The plate-gripping arm of a bench robot reaches forward from a carriage at the rear. Two of these parts, one on each side, join its nose plate to its back plate and keep the arm square. Measure from the arm's centre plane and from the plates' top edge.
- The plates' inner faces are 452 mm apart. Each has countersunk M3 holes for this part, 39.5 and 54.5 mm from the centre plane, 4.5 and 155.5 mm down.
- Between the plates a carriage travels front to rear. With its drive it reaches 55 mm out, from 10 to 114 mm down.
- A lifting column passes through the arm and needs 30 mm on each side of the centre plane.
- The neighbouring arm can come to 61 mm from the centre plane.
- Worst load: the nose is blocked while the drive pushes the arm sideways with 30 N, shared by both parts.
- The same part must serve left and right. Yearly need: 600.

Sideways stiffness has to come from a narrow space: the carriage's drive reaches 55 mm out and the next arm comes to 61 mm. A channel fits round the carriage. Its 3 mm web lies from 56 to 59 mm, and its flanges turn inward above and below the drive.

The section is constant over 452 mm, so it is extruded in 6063-T6, sawn, and tapped at the ends. Being symmetrical, it serves the other side when turned end for end.

The flanges are 24 mm wide and give the channel a sideways second moment of about 44,700 mm⁴. With 15 N on each beam the nose moves 15 x 452³ / (3 x 69,000 x 44,700) = 0.15 mm. The 160 x 3 mm web alone would have 360 mm⁴ and bend over a hundred times as far.

At 9 mm thick, the flanges leave 3 mm of metal above and below each M3 end thread, and the upper one clears the carriage by 1 mm. Their inner edges are 70 mm apart, which passes the column.

The part in build123d (millimetres):

```python
"""Gripper arm beam, as fitted on the right.

x is measured from the arm's centre plane and y from the beam's mid-length; z points up, with the plates' top edge at z = 620.
"""

from build123d import *

BACK = Vector(0, 1, 0)
SIDES = (-1, 1)
CUT = Mode.SUBTRACT
PITCH = {2: 0.4, 2.5: 0.45, 3: 0.5, 4: 0.7, 5: 0.8, 6: 1, 8: 1, 10: 1, 12: 1}  # M8 to M12 are fine threads
ARM_FRONT = 30
ARM_REAR = 482
ARM_TOP = 620
ARM_SPAN = ARM_REAR - ARM_FRONT
ARM_FLANGE_W = 24
ARM_FLANGE_T = 9
GRIP_HALF = 59
GRIP_LOW = 460


def aim(point, normal, x_dir=None):
    return Plane(origin=point, x_dir=x_dir, z_dir=normal).location


def on_y(y, points, lift=0):
    return [(x, y, z + lift) for x, z in points]


def prism(plane, outline, amount, radius=0, mode=Mode.ADD):
    with BuildSketch(plane) as sketch:
        Polygon(*outline, align=None)
        if radius:
            fillet(sketch.vertices(), radius)
    extrude(sketch.sketch, amount, dir=plane.z_dir, mode=mode)


def drill(d, depth, normal, points):
    with Locations(*[aim(p, normal) for p in points]):
        Cylinder(d / 2, depth, align=(Align.CENTER, Align.CENTER, Align.MAX), mode=CUT)


def tap(m, depth, normal, points):
    """A blind thread, with its core hole three pitches deeper."""
    drill(m, depth, normal, points)
    drill(m - PITCH[m], depth + 3 * PITCH[m], normal, points)


def beam_screws(outer, low, side=1):
    edge = ARM_FLANGE_T / 2
    return [(side * x, z) for x in (outer - edge, outer - ARM_FLANGE_W + edge) for z in (low + edge, ARM_TOP - edge)]


outer = GRIP_HALF
low = GRIP_LOW
web = 3

x, w, z0, z1 = outer - ARM_FLANGE_W, outer - web, low + ARM_FLANGE_T, ARM_TOP - ARM_FLANGE_T
with BuildPart() as p:
    prism(Plane.XZ.offset(-ARM_SPAN / 2), [(x, low), (outer, low), (outer, ARM_TOP), (x, ARM_TOP), (x, z1), (w, z1), (w, z0), (x, z0)], ARM_SPAN)
    for s in SIDES:
        tap(3, 8, BACK * s, on_y(s * ARM_SPAN / 2, beam_screws(outer, low)))

result = p.part
```
